The neck joins a prosthetic hand's tilting wrist to the spindle below it. The datum is the tilt axis: x along it, y to the back of the hand, z up.

- Spindle: 17.95 mm, upright through the datum. Two M3 screws along x clamp the neck to it through sleeves, with 4.97 mm shanks and shoulders at x = ±16.
- Hinge leaves: inner faces at x = ±16.2; their flanges, from |x| = 8.5 outward, have undersides at z = 1. Tilt must stop at 20° each way.
- Lock bolt: 3.94 mm with a 2.2 mm waist, along x, 15 mm from the axis and 10° above the horizontal behind it. It stands in bosses 4.9 mm apart and must lock at -20, 0 and 20°, with 650 N on it.
- Adapter below: top at z = -7.5, with a track 3 mm deep and 14.7 in radius, whose end faces lie at y = -2.25. Turning must stop at 90° each way.
- Hand plate above: underside at z = 5.5, slotted 5.3 mm wide behind the axis.
- A front cover screws on with two M1.6 at x = ±12, z = -4.6.

Everything here crosses at one small block, so it is milled from 6061-T6 from both sides, with 2.6 mm radii in its inside corners, then painted with the bores masked.

The roof slopes at 20° to front and back. The leaves' flanges land flat on these slopes, so the neck itself is the tilt stop. A 5 mm cross bore takes the sleeves, and bosses of 4 mm radius carry their shoulders at x = ±16.

Behind the spindle stands a 4.5 mm fin with three 4 mm seats, 20° apart. A 2.5 mm slot joins them: it passes the bolt's waist but not its head. The load runs along this slot, so the head bears only on the seat's shoulders beside it, 3.94 - 2.5 = 1.44 mm wide in all. Bearing pressure is 650 / (1.44 × 4.5) = 100 MPa, which 6061-T6 bears. The fin's foot reaches 2.7 mm into the adapter's track, and its flanks meet the end faces at 90°.

The spindle's bore leaves only 1.5 mm of wall at front and back. I estimate 230 MPa in the neck under the full load, close to the yield of 240. That needs a load test.

The part in CadQuery (millimetres):

```python
"""Wrist neck. Screwed to the stud, with which it turns. Its roof ends the hand's tilt, and the foot of its fin ends the turn."""

import math
import cadquery as cq

NECK_H = 13
EAR_X = 23
EAR_Z = -5.5
STUD_D = 18
NECK_GAP = 0.3
STOP_R = 12.9
STOP_H = 2.7
WRIST_TILT, HINGE_GAP, INSIDE_R = 20, 0.2, 2.6  # each way; room beside what tilts; milled inside corners
NECK_W, NECK_D, NECK_BOSS_R, NECK_FOOT = 30, 19, 4, NECK_GAP - NECK_H - EAR_Z
CORE_W, CORE_D, FIN_T, FIN_RIM, FIN_SLOT = 16, 21, 4.5, 4.5, 2.5  # the neck's tall middle round the stud, and its fin with the lock's three seats
EAR_IN = 16.2
FLANGE_Z = 1
TRUNNION_SEAT = 5
FACE_SCREW_D = 1.6
FACE_THREAD = 5.5
FACE_DRILL = 6.3
SHOE_SCREW = (12, -10.6, -4.6)
BOLT_R = 15
BOLT_ANGLE = 10
BOLT_BORE = 4
BOLT_SEATS = [(BOLT_R * math.cos(a), BOLT_R * math.sin(a)) for a in (math.radians(BOLT_ANGLE + k * WRIST_TILT) for k in (-1, 0, 1))]
TAP_DRILL = {1.6: 1.25, 2: 1.6, 2.5: 2.05, 3: 2.5, 4: 3.3}


def sin(degrees):
    return math.sin(math.radians(degrees))


def cos(degrees):
    return math.cos(math.radians(degrees))


def polar(radius, angle, center=(0, 0)):
    return (center[0] + radius * cos(angle), center[1] + radius * sin(angle))


def gable(half, under):
    """Side outline of the neck, whose roof an underside of that height meets at full tilt."""
    roof = lambda y: (under - y * sin(WRIST_TILT)) / cos(WRIST_TILT)
    return [(-half, NECK_FOOT), (half, NECK_FOOT), (half, roof(half)), (0, roof(0)), (-half, roof(half))]


def seat_slot(width):
    """A round-ended slot of the fin's thickness, along the arc of the bolt's seats."""
    low, high = BOLT_ANGLE - WRIST_TILT, BOLT_ANGLE + WRIST_TILT
    inner, outer = BOLT_R - width / 2, BOLT_R + width / 2
    return (
        cq.Workplane("YZ")
        .moveTo(*polar(inner, low))
        .threePointArc(polar(inner, BOLT_ANGLE), polar(inner, high))
        .threePointArc(polar(width / 2, high + 90, BOLT_SEATS[-1]), polar(outer, high))
        .threePointArc(polar(outer, BOLT_ANGLE), polar(outer, low))
        .threePointArc(polar(width / 2, low - 90, BOLT_SEATS[0]), polar(inner, low))
        .close()
        .extrude(FIN_T / 2, both=True)
    )


def face_thread(x, y, z):
    """A tapped hole into +y, with its drill's point."""
    r = TAP_DRILL[FACE_SCREW_D] / 2
    return (
        cq.Workplane("XY", origin=(x, y, z))
        .polyline([
            (0, 0),
            (FACE_SCREW_D / 2, 0),
            (FACE_SCREW_D / 2, FACE_THREAD),
            (r, FACE_THREAD),
            (r, FACE_DRILL),
            (0, FACE_DRILL + r * math.tan(math.radians(20))),
        ])
        .close()
        .revolve(360, (0, 0), (0, 1))
    )


lug, top = -NECK_H - EAR_Z - STOP_H, BOLT_SEATS[-1][1]

# the low roof runs into the round boss of the hinge
foot_left, foot_right, eave_right, _, eave_left = gable(NECK_D / 2, FLANGE_Z)
boss_y, boss_z = polar(NECK_BOSS_R, 90 - WRIST_TILT - math.degrees(math.acos(FLANGE_Z / NECK_BOSS_R)))
neck = (
    cq.Workplane("YZ")
    .moveTo(*foot_left)
    .lineTo(*foot_right)
    .lineTo(*eave_right)
    .lineTo(boss_y, boss_z)
    .threePointArc((0, NECK_BOSS_R), (-boss_y, boss_z))
    .lineTo(*eave_left)
    .close()
    .extrude(NECK_W / 2, both=True)
    .edges("|X")
    .edges(">Z")
    .fillet(INSIDE_R)
)
boss = cq.Workplane("YZ").circle(NECK_BOSS_R).extrude(EAR_IN - HINGE_GAP, both=True)
core = cq.Workplane("YZ").polyline(gable(CORE_D / 2, -EAR_Z - NECK_GAP)).close().extrude(CORE_W / 2, both=True)

fin = (
    cq.Workplane("YZ")
    .polyline([(NECK_BOSS_R, lug), (STOP_R, lug), (STOP_R, top), (NECK_BOSS_R, top)])
    .close()
    .extrude(FIN_T / 2, both=True)
    .union(seat_slot(2 * FIN_RIM))
    .edges(cq.selectors.NearestToPointSelector((0, STOP_R, BOLT_SEATS[0][1] - FIN_RIM)))
    .fillet(INSIDE_R)
    .cut(seat_slot(FIN_SLOT))
    .cut(cq.Workplane("YZ").pushPoints(BOLT_SEATS).circle(BOLT_BORE / 2).extrude(FIN_T, both=True))
)

neck = (
    neck.union(boss)
    .union(core)
    .union(fin)
    .cut(cq.Workplane("XY").circle(STUD_D / 2).extrude(20, both=True))
    .cut(cq.Workplane("YZ").circle(TRUNNION_SEAT / 2).extrude(EAR_X, both=True))
)
for s in (-1, 1):
    neck = neck.cut(face_thread(s * SHOE_SCREW[0], -NECK_D / 2, SHOE_SCREW[2]))

result = neck
```
